Two mirrored equipment cabinets, each 4210 mm long and about 2850 kg, stand on rectangular base frames with nine feet. This part is the front length of a long side. One design should serve both sides of both cabinets: 80 a year.

Measure x from the cabinet's front and y inward from its side face, in mm.

- An 80 mm square end member meets it at the front corner. The next length butts on at x = 2168.
- Feet with M12 studs: x = 70, 1050 and 2138, y = 40.
- M5 pivots, pegs and screws of doors and walls, from above: y = 9, x = 34, 524, 548, 1038, 1062, 1601, 1625 and 2156.
- Hollow posts, 40 mm square, stand on it from y = 22 to 62. Their middles are at x = 42, 536, 1050, 1613 and 2168 on a cabinet's door side, and at 1050 and 2168 on the other. The floor plate lies on it from y = 65 inward.
- Cross-bearers, 80 mm square, meet its inner side at x = 286, 786, 1330 and 1890.

Three rows share the top face: pivots at 9 mm, posts from 22 to 62, and the floor from 65. An 80 mm square tube holds them all and leaves the floor a 15 mm seat. It is S235 with a 5 mm wall, sawn, drilled and tapped, then welded into the frame and powder coated with the threads masked.

The front end is mitred at 45° to meet the end member. The rear end is square for the butt joint.

A 5 mm wall gives the M5 threads one diameter of engagement. All holes pass through top and bottom walls, so the piece can be turned over for the opposite side. Each foot's stud is thus held in two walls. It jams unless their threads are in step, so each M12 pair is tapped in one stroke, with the feed locked to the pitch.

The M12 holes at x = 70 and 2138 end only 2 and 4 mm from the posts beside them, where a 4 mm fillet weld would reach the threads. Feet and posts can't move, so these two posts are welded on three faces only. The frame's drawing is to mark the face toward the hole "no weld".

A mean foot load is 2850 x 9.81 / 9 = 3.1 kN. Standing in the middle of the longest span, it gives 3100 x 1088 / 4 = 843 000 N mm. Across a pair of M5 holes the section modulus is about 32 400 mm³, so the stress is 26 MPa. The same 3.1 kN on a post's three 4 mm welds, with 3 x 40 x 2.8 = 336 mm² of throat, gives 9 MPa.

The model, in OpenSCAD:

```openscad
// Front sill.

$fn = 96;

SEAM = 6;  // between two leaves
SEAMS = [22, 536, 1050, 1613, 2168];  // between the leaves of the long side
BAYS = [SEAMS[2], SEAMS[4]];  // where the reactor and pump bays end
SILL = 80;
SILL_WALL = 5;
PIVOT_IN = 9;
CAB_FEET = [70, BAYS[0], BAYS[1] - 30];  // the posts beside the first and last get no weld on the face toward the hole
eps = 1;

// x of the pivots, pegs and screws
inset = SEAM / 2 + PIVOT_IN;
leaf_holes = [
    for (i = [0 : len(SEAMS) - 2])
        for (x = [SEAMS[i] + inset, SEAMS[i + 1] - inset]) x
];

module rounded_square(side, r) {
    offset(r = r) square(side - 2 * r, center = true);
}

// A square tube along x, from the origin.
module tube(length, side, wall) {
    rotate([90, 0, 90])
        linear_extrude(length)
            difference() {
                rounded_square(side, wall + 1);
                rounded_square(side - 2 * wall, 1);
            }
}

module bore(d) {
    cylinder(d = d, h = SILL + 2 * eps, center = true);
}

// A length of the long sill, its outer face to -y; tapped through both walls, so that it serves either side.
// Here y = 0 is the tube's middle: the side face, from which the brief measures y, lies at y = -40.
module front_sill() {
    difference() {
        tube(BAYS[1], SILL, SILL_WALL);

        // mitre
        linear_extrude(SILL + 2 * eps, center = true)
            polygon([
                [-eps, -SILL / 2 - eps],
                [SILL + eps, SILL / 2 + eps],
                [-eps, SILL / 2 + eps]
            ]);

        for (x = leaf_holes)
            translate([x, PIVOT_IN - SILL / 2, 0]) bore(5);
        for (x = CAB_FEET)
            translate([x, 0, 0]) bore(12);
    }
}

front_sill();
```
